- Front end of a servo motor: bolts to the machine and carries the front bearing. Datum: mounting face, plus to the rear; x, y from the axis.
- Machine: 60 square face, spigot 50 h7, 3 high; four M5 screws on a 70 circle at 45°, with 8.5 heads tightened from behind.
- Bearing 35 × 11, from +1.5 to +12.5. The 28.2 rotor passes through from the front.
- Clamping plate, 46.6 across, rear face at +1.5; three M2.5 × 6 screws at radius 20.3 (90°, 210°, 330°).
- Frame: face at +11.5, bore 55, joint sealed with liquid. Four M3 screws at (16, 26), (−26, 16), (−16, −26), (26, −16) enter 6 deep; a 3 mm dowel at (−16, 26) stands 3 out.
- Potted winding begins at +14.4.
- At the bearing: 322 N across, 194 N outward. Torque 3.82 N m.
- 20,000 a year.

The bearing must run true to the spigot, so both are turned in one chucking, with the mounting face, recess and shoulder. Besides these, only the joint with the frame, the holes, the dowel's slot and the flange's edge are cut, and 20,000 a year pays for a die in A380.

The recess floor lies at 1.65, so the bearing's outer ring stands 0.15 proud and the plate always clamps it. Behind the bearing a shoulder of 30 supports the ring and lets the rotor pass with 0.9 mm all round.

Three pockets behind the recess leave a web of 3.85 and even out the walls; between them stand bosses for the plate's screws. The flange is 6 thick, and the body behind it is cut back at the corners for the M5 heads.

The register, 54.97 across and 2.2 high, centres the frame. The dowel's slot is radial, so it clocks the bracket without fighting the register. Notches 0.7 high on two sides let a blade part the sealed joint.

The part in FreeCAD (millimetres):

```python
"""Front bracket."""

import math
import FreeCAD as App
import Part
from FreeCAD import Vector

LEAD = 0.3  # lead-in of seats and spigots
STOCK = 0.5  # machining stock on die castings
DRAFT = 1
CORE_DRAFT = 3


def polar(radius, angle):
    return (radius * math.cos(math.radians(angle)), radius * math.sin(math.radians(angle)))


def spots(radius, count, first):
    return [polar(radius, first + 360 * k / count) for k in range(count)]


SIDE = 60
HALF = SIDE / 2
RELIEF, RELIEF_R, EDGE_R = 10, 5, 1.5  # corner reliefs give a key its way to the mounting screws
FRAME_FROM = 11.5
PRY_W, PRY_GAP, PRY_DEEP = 6.5, 0.7, 1.3
TIES = [(16, 26), (-26, 16), (-16, -26), (26, -16)]  # M3 tie screws
TIE_D = 3
TIE_TAP = 7
DOWEL_AT = (-16, 26)
DOWEL_D = 3
DOWEL_PLAY = 0.03
DOWEL_SLOT, DOWEL_SLOT_DEEP = 3.6, 3.5  # radial, so that the register alone centres the bracket
FRONT_REGISTER_H = 2.2
REGISTER_PLAY = 0.03
FRONT_END = FRAME_FROM + FRONT_REGISTER_H
FLANGE_T, FLANGE_R, FLANGE_ROOT, FLANGE_EDGE = 6, 3.5, 0.5, 0.3
MOUNTS, MOUNT_D = spots(35, 4, 45), 5.5
SPIGOT_D, SPIGOT_FIT, SPIGOT_BORE, SPIGOT_H = 50, 0.01, 47, 3
PLATE_T = 1.5
PLATE_SCREWS = spots(20.3, 3, 90)
PLATE_SCREW_D = 2.5
PLATE_TAP = 6
FRONT_BEARING = (15, 35, 11)
SEAT_PLAY = 0.01
FRONT_BEARING_AT = PLATE_T
FRONT_BEARING_TO = FRONT_BEARING_AT + FRONT_BEARING[2]
NIP = 0.15  # the outer ring, 11 wide to 0.12 less, stands so far proud of its seat that the plate always clamps it
RECESS_FLOOR = FRONT_BEARING_AT + NIP
FRONT_HUB_D, FRONT_SHOULDER_D, FRONT_POCKET_D, FRONT_WEB = 40.5, 30, 50, 4
SPARE_LOBES, LOBE_CORE_D, TIE_CORE_D, DOWEL_CORE_D, POCKET_R = [(-26, -16), (16, -26), (26, 16)], 4, 2.4, 2.7, 0.8  # cored for even walls
FRONT_REGISTER_D = 55  # the frame's bore; the register is smaller by its play
BOSS_D = 5.6


def outline_wire(arcs, z):
    """A closed wire of (centre, radius, first angle, last angle) arcs, joined by lines."""
    runs = []
    for (x, y), r, first, last in arcs:
        runs.append([Vector(x, y, z) + Vector(*polar(r, a), 0) for a in (first, (first + last) / 2, last)])
    edges = []
    for k, run in enumerate(runs):
        edges.append(Part.Arc(*run).toShape())
        following = runs[(k + 1) % len(runs)][0]
        if run[2].distanceToPoint(following) > 1e-6:
            edges.append(Part.LineSegment(run[2], following).toShape())
    return Part.Wire(edges)


def four_corners(arcs):
    """The arcs of one corner, repeated at each quarter turn."""
    corners = []
    for k in range(4):
        corners += arcs
        arcs = [((-y, x), r, first + 90, last + 90) for (x, y), r, first, last in arcs]
    return corners


def body_outline(z, inset=0):
    edge, inner = HALF - EDGE_R, HALF - RELIEF
    return outline_wire(four_corners([
        ((edge, inner - EDGE_R), EDGE_R - inset, 0, 90),
        ((inner + RELIEF_R, inner + RELIEF_R), RELIEF_R + inset, 270, 180),
        ((inner - EDGE_R, edge), EDGE_R - inset, 0, 90),
    ]), z)


def section(points):
    """A half section of (radius, z) points, revolved about z."""
    corners = [Vector(r, 0, z) for r, z in points]
    return Part.Face(Part.makePolygon(corners + corners[:1])).revolve(Vector(0, 0, 0), Vector(0, 0, 1), 360)


def dowel_slot(z):
    r = (DOWEL_D + DOWEL_PLAY) / 2
    angle = math.degrees(math.atan2(DOWEL_AT[1], DOWEL_AT[0]))
    dx, dy = polar(DOWEL_SLOT / 2 - r, angle)
    x, y = DOWEL_AT
    return Part.Face(outline_wire([
        ((x + dx, y + dy), r, angle - 90, angle + 90),
        ((x - dx, y - dy), r, angle + 90, angle + 270),
    ], z))


def flange_outline(z, inset=0):
    c = HALF - FLANGE_R
    return outline_wire(four_corners([((c, c), FLANGE_R - inset, 0, 90)]), z)


def pocket_outline(z, inset, first):
    """A pocket from the boss at the first angle to the next boss."""
    corner = 1.8
    inner, outer = FRONT_HUB_D / 2, FRONT_POCKET_D / 2
    side = BOSS_D / 2 + corner
    near = math.degrees(math.asin(side / (inner + corner)))
    far = math.degrees(math.asin(side / (outer - corner)))
    last = first + 360 / len(PLATE_SCREWS)
    r = corner - inset
    return outline_wire([
        (polar(outer - corner, first + far), r, first - 90, first + far),
        ((0, 0), outer - inset, first + far, last - far),
        (polar(outer - corner, last - far), r, last - far, last + 90),
        (polar(inner + corner, last - near), r, last + 90, last - near + 180),
        ((0, 0), inner + inset, last - near, first + near),
        (polar(inner + corner, first + near), r, first + near + 180, first + 270),
    ], z)


def tapered(outline, z, height, taper, *args):
    """The outline at z, drawn in by the taper over a height up or down."""
    inset = abs(height) * math.tan(math.radians(taper))
    return Part.makeLoft([outline(z, 0, *args), outline(z + height, inset, *args)], True, True)


def edges_at(shape, z):
    return [e for e in shape.Edges if all(abs(v.Z - z) < 0.01 for v in e.Vertexes) and abs(e.CenterOfMass.z - z) < 0.01]


def front_casting():
    joint, end = FRAME_FROM + STOCK, FRONT_END
    # flange and body are blended at their root, then trimmed to the square
    wide = SIDE + RELIEF
    casting = Part.makeBox(wide, wide, FLANGE_T + STOCK, Vector(-wide / 2, -wide / 2, -STOCK))
    casting = casting.fuse(tapered(body_outline, -STOCK, joint + STOCK, DRAFT)).removeSplitter()
    root = [e for e in edges_at(casting, FLANGE_T) if all(max(abs(v.X), abs(v.Y)) < HALF + 1 for v in e.Vertexes)]
    casting = casting.makeFillet(FLANGE_ROOT, root)
    casting = casting.common(tapered(flange_outline, -STOCK, joint + STOCK, DRAFT)).removeSplitter()
    slope = math.tan(math.radians(CORE_DRAFT))
    r = FRONT_REGISTER_D / 2 + STOCK
    casting = casting.fuse(Part.makeCone(r, r - (end - joint) * slope, end - joint, Vector(0, 0, joint)))
    r = SPIGOT_D / 2 + STOCK + 0.15
    casting = casting.fuse(Part.makeCone(r, r - SPIGOT_H * slope, SPIGOT_H, Vector(0, 0, -STOCK), Vector(0, 0, -1))).removeSplitter()
    # cored recess and bearing bore
    recess, bore, floor = SPIGOT_BORE / 2 - STOCK, FRONT_BEARING[1] / 2 - 0.3, RECESS_FLOOR - STOCK
    shoulder, hole = FRONT_BEARING_TO - STOCK, FRONT_SHOULDER_D / 2 - STOCK
    casting = casting.cut(section([(0, -SPIGOT_H - STOCK), (recess + 0.1, -SPIGOT_H - STOCK), (recess - 0.15, floor), (bore, floor), (bore - 0.5, shoulder), (hole, shoulder), (hole - 0.15, end), (0, end)]))
    # three pockets between the bosses of the plate's screws
    pocket_floor = PLATE_T + FRONT_WEB
    for k in range(len(PLATE_SCREWS)):
        casting = casting.cut(tapered(pocket_outline, end, pocket_floor - end, CORE_DRAFT, 90 + 360 * k / len(PLATE_SCREWS)))
    casting = casting.removeSplitter()
    casting = casting.makeFillet(POCKET_R, edges_at(casting, pocket_floor))
    for places, d in ((SPARE_LOBES, LOBE_CORE_D), (TIES, TIE_CORE_D), ([DOWEL_AT], DOWEL_CORE_D)):
        for x, y in places:
            casting = casting.cut(Part.makeCone(d / 2 - 0.4, d / 2, TIE_TAP + STOCK, Vector(x, y, joint - TIE_TAP - STOCK)))
    for x in (HALF, -HALF):
        casting = casting.cut(Part.makeBox(2 * PRY_DEEP, PRY_W, PRY_GAP + STOCK, Vector(x - PRY_DEEP, -PRY_W / 2, FRAME_FROM - PRY_GAP)))
    return casting.removeSplitter()


def front_face_cut():
    """The turned line on the mounting side, from the rim inward."""
    spigot, recess, seat = (SPIGOT_D - SPIGOT_FIT) / 2, SPIGOT_BORE / 2, (FRONT_BEARING[1] + SEAT_PLAY) / 2
    outside = [(spigot, 0), (spigot, LEAD - SPIGOT_H), (spigot - LEAD, -SPIGOT_H)]
    inside = [(recess + LEAD, -SPIGOT_H), (recess, LEAD - SPIGOT_H), (recess, RECESS_FLOOR), (seat + LEAD, RECESS_FLOOR), (seat, RECESS_FLOOR + LEAD),
              (seat, FRONT_BEARING_TO), (FRONT_SHOULDER_D / 2, FRONT_BEARING_TO), (FRONT_SHOULDER_D / 2, FRONT_END + STOCK)]
    return outside, inside


def front_register_cut():
    r = (FRONT_REGISTER_D - REGISTER_PLAY) / 2
    return [(r, FRAME_FROM), (r, FRONT_END - LEAD), (r - LEAD, FRONT_END)]


outside, inside = front_face_cut()
register = front_register_cut()
bracket = front_casting()
bracket = bracket.cut(section([(SIDE, 0), *outside, *inside, (0, inside[-1][1]), (0, -FLANGE_T), (SIDE, -FLANGE_T)]))
bracket = bracket.cut(section([(SIDE, FRAME_FROM), *register, (SIDE, register[-1][1])])).removeSplitter()
rim = [e for e in edges_at(bracket, 0) if all(math.hypot(v.X, v.Y) > HALF - 1 for v in e.Vertexes)]
bracket = bracket.makeChamfer(FLANGE_EDGE, rim)
for x, y in MOUNTS:
    bracket = bracket.cut(Part.makeCylinder(MOUNT_D / 2, FLANGE_T + 2, Vector(x, y, -1)))
for x, y in PLATE_SCREWS:
    bracket = bracket.cut(Part.makeCylinder(PLATE_SCREW_D / 2, PLATE_TAP, Vector(x, y, RECESS_FLOOR)))
for x, y in TIES:
    bracket = bracket.cut(Part.makeCylinder(TIE_D / 2, TIE_TAP, Vector(x, y, FRAME_FROM - TIE_TAP)))
bracket = bracket.cut(dowel_slot(FRAME_FROM - DOWEL_SLOT_DEEP).extrude(Vector(0, 0, DOWEL_SLOT_DEEP)))

result = bracket.removeSplitter()
Part.show(result)
```
